Fitted to a small DC motor, this pinion starts the gear train of a servo. Datum: the motor's mounting face, on its shaft.
- Shaft: 1.5 mm, knurled, ending at z = 4.6. The motor's boss ends at z = 1.
- Driven wheel: 47 teeth, module 0.3, 20°, shift -0.5, at 8.4 mm centres, from z = 3.5 to 4.5. The motor turns 47/9 times as fast as the wheel.
- The motor is fitted with the pinion already on it, through a 4.5 mm hole that is closed at z = 4.9.
- Torque up to 14 mN·m, either way; 18,200 rpm free; greased.
- It must stay on the shaft without glue.
- 5,000 needed each year.

The ratio calls for 9 teeth. At 20° so few would be undercut without a shift of about (17 - 9) / 17 = 0.47, so +0.5 is used. It also balances the wheel's -0.5 and keeps the centres at 8.4 mm.

The tips are 3.54 mm across and pass the 4.5 mm hole with 0.48 mm a side. The root circle is 2.25 mm, which leaves a 0.4 mm wall round the 1.45 mm bore. That bore is 0.05 mm smaller than the shaft, and the knurl bites into it.

Brass C360 yields to the knurl and is quick to turn and hob. The load allows it: 0.014 / 0.00135 = 10 N at the teeth.

The pinion is 2.3 mm long although the wheel is only 1 mm thick. The rest is extra grip on the shaft. Its top is flush with the shaft's end, 0.3 mm below the roof.

The model, in build123d:

```python
"""Motor pinion, drawn from its underside, which sits 2.3 mm above the motor's mounting face."""

import math
from collections import namedtuple
from functools import cache
from build123d import *

Gear = namedtuple("Gear", "module teeth shift tip_d pressure backlash")


def stage(module, pinion, wheel, shift, backlash):
    """A pinion with slightly topped teeth, and its wheel."""
    return (Gear(module, pinion, shift, module * (pinion + 1.8 + 2 * shift), 20, backlash / 2),
            Gear(module, wheel, -shift, module * (wheel + 2 - 2 * shift), 20, backlash / 2))


def root_d(gear):
    return gear.module * (gear.teeth - 2.5 + 2 * gear.shift)


MOTOR_PINION, WHEEL_1 = stage(0.3, 9, 47, 0.5, 0.025)
MOTOR_PINION_H = 2.3
MOTOR_PINION_BORE = 1.45


def polar(r, degrees):
    return r * math.cos(math.radians(degrees)), r * math.sin(math.radians(degrees))


def half_tooth(gear, r):
    """Half the angle, in degrees, that an involute tooth fills at radius r."""
    pressure = math.radians(gear.pressure)
    pitch_r = gear.module * gear.teeth / 2
    thick = gear.module * (math.pi / 2 + 2 * gear.shift * math.tan(pressure)) - gear.backlash
    roll = math.acos(min(pitch_r * math.cos(pressure) / r, 1))
    return math.degrees(thick / 2 / pitch_r + math.tan(pressure) - pressure - math.tan(roll) + roll)


@cache
def teeth_outline(gear):
    """Involute teeth, the first on +x."""
    tip, root, pitch = gear.tip_d / 2, root_d(gear) / 2, 360 / gear.teeth
    start = max(root, gear.module * gear.teeth / 2 * math.cos(math.radians(gear.pressure)))
    flank = [(r, half_tooth(gear, r)) for r in (start, 0.55 * start + 0.45 * tip, tip)]
    rising, falling, foot = [polar(r, -a) for r, a in flank], [polar(r, a) for r, a in reversed(flank)], flank[0][1]
    with BuildLine(mode=Mode.PRIVATE) as tooth:
        ThreePointArc(*rising)
        ThreePointArc(rising[-1], (tip, 0), falling[0])
        ThreePointArc(*falling)
        ThreePointArc(falling[-1], polar(root, pitch / 2), polar(start, pitch - foot))
    arcs = tooth.edges()
    return Face(Wire([arc.rotate(Axis.Z, k * pitch) for k in range(gear.teeth) for arc in arcs]))


def prism(outline, z0, z1, mode=Mode.ADD):
    """Extrudes an outline between two heights, in the part that is being built."""
    return extrude(outline.moved(Pos(0, 0, z0)), amount=z1 - z0, dir=(0, 0, 1), mode=mode)


def disc(d, *places):
    with BuildSketch(mode=Mode.PRIVATE) as discs:
        with Locations(*(places or [(0, 0)])):
            Circle(d / 2)
    return discs.sketch


with BuildPart() as part:
    prism(teeth_outline(MOTOR_PINION), 0, MOTOR_PINION_H)
    prism(disc(MOTOR_PINION_BORE), 0, MOTOR_PINION_H, Mode.SUBTRACT)

result = part.part
```
